- Four of these on each tracked robot, 1,200 a year.
- It is the fixed pivot of a small sprung arm that carries a track roller.
- An M6 stud stands out 26 mm from a flat wall. The pin goes over it, and a nut on an 18 mm washer clamps it against the wall.
- The arm is 12 mm thick and has a lined bush with a 12.04 mm bore. The bush's flange, 20 mm across and 1 mm thick, faces the wall.
- The arm must swing freely by 12° in all while the nut is tight.
- The roller sits 70 mm to the side of its spring, which presses with up to 133 N. This tilts the pin with 9.3 N m.
- Water, grit and sun; no greasing.

The nut has to be tight and the arm free, so the pin itself is the spacer. Behind the wall-side collar lie 13.5 mm of journal for 13 mm of arm and bush flange. The washer closes on the pin's end and leaves the arm 0.5 mm of play.

The journal is 11.97 mm across, which gives 0.07 mm in the bush. The bore of 6.2 mm slips over the stud.

The tilting moment decides the collar. At 22 mm across, with chamfers, it bears on a ring of about 21 mm outside and 7 mm inside. With 6 kN in the stud, the joint opens only at 6,000 × (21² + 7²) / (8 × 21) = 17.5 N m, almost twice the load. The collar is 2 mm thick, and the bush's flange runs on it.

Stainless 304 needs no coat that the bush would wear off. The piece is turned and drilled from bar, parted off and faced.

The part in OpenSCAD (millimetres):

```openscad
// Pivot pin. A nut on the wall's stud clamps it; the arm swings between its collar and the washer.

$fn = 96;

LEAD_IN = 0.5;
PLATE = 12;
BOX_X = 146;
PIVOT_COLLAR = 2;
COLLAR_D = 22;
PIN_D = 12;
SWING_X = BOX_X + PIVOT_COLLAR + 1;
PIVOT_L = SWING_X + PLATE + 0.5 - BOX_X;
STUD_HOLE = 6.2;

// A body round Z; both ends have lead-in chamfers.
module pin() {
    collar_r = COLLAR_D / 2;
    pin_r = (PIN_D - 0.03) / 2;
    bore_r = STUD_HOLE / 2;

    rotate_extrude()
        polygon([
            // outside
            [collar_r - LEAD_IN, 0],
            [collar_r, LEAD_IN],
            [collar_r, PIVOT_COLLAR],
            [pin_r, PIVOT_COLLAR],
            [pin_r, PIVOT_L - LEAD_IN],
            [pin_r - LEAD_IN, PIVOT_L],
            // bore
            [bore_r + LEAD_IN, PIVOT_L],
            [bore_r, PIVOT_L - LEAD_IN],
            [bore_r, LEAD_IN],
            [bore_r + LEAD_IN, 0]
        ]);
}

pin();
```
